Inside a small robot joint, the thin closed end of a gear cup is screwed to the output hub by four M4 socket screws on a 22 mm circle, at 45° to the axes, each tightened to 4 kN. Their 7 mm heads must not bear on the cup itself, whose clamping face is 30 mm across and 2 mm thick. Two 4 mm spring pins at 90° and 270° on the same circle end flush with that face and must not creep out. Measured from the face, the turning wave generator starts 6.7 mm away, and the screw heads take 4 mm of that. A 10 mm cable tube runs through the middle. The joint turns with 12 Nm. We need 300 rings a year.

The ring spreads four screw heads over a thin gear part, and there is almost no height for it. At 1.5 mm thick it leaves 6.7 − 4 − 1.5 = 1.2 mm between the heads and the wave generator.

Under each head the bearing area is 22.6 mm², so 4 kN presses with 177 MPa. That suits toughened 42CrMo4 and would be hard on a soft sheet. The ring is laser cut from flat stock, since it has no feature across its thickness.

Its outside is 30 mm, the same as the cup's clamping face, and the heads end 0.5 mm inside that edge. The 14 mm bore clears the cable tube by 2 mm all round. There are only four holes, of 4.5 mm. At the pins' places the ring is left whole, so it covers their ends and keeps them in.

The model, in CadQuery:

```python
"""Small clamp ring."""

import cadquery as cq

BOSS_R = 15
HUB_CIRCLE = 11
HUB_SCREW = 4
HUB_ANGLES = (45, 135, 225, 315)
CLAMP_T = 1.5
SHAFT_BORE_R = 6.5

CLEAR = {2: 2.4, 2.5: 2.9, 3: 3.4, 4: 4.5, 5: 5.5, 6: 6.6, 8: 9}

ring = (
    cq.Workplane("XY")
    .circle(BOSS_R)
    .circle(SHAFT_BORE_R + 0.5)
    .polarArray(HUB_CIRCLE, HUB_ANGLES[0], 360, len(HUB_ANGLES))
    .circle(CLEAR[HUB_SCREW] / 2)
    .extrude(CLAMP_T)
)

result = ring
```
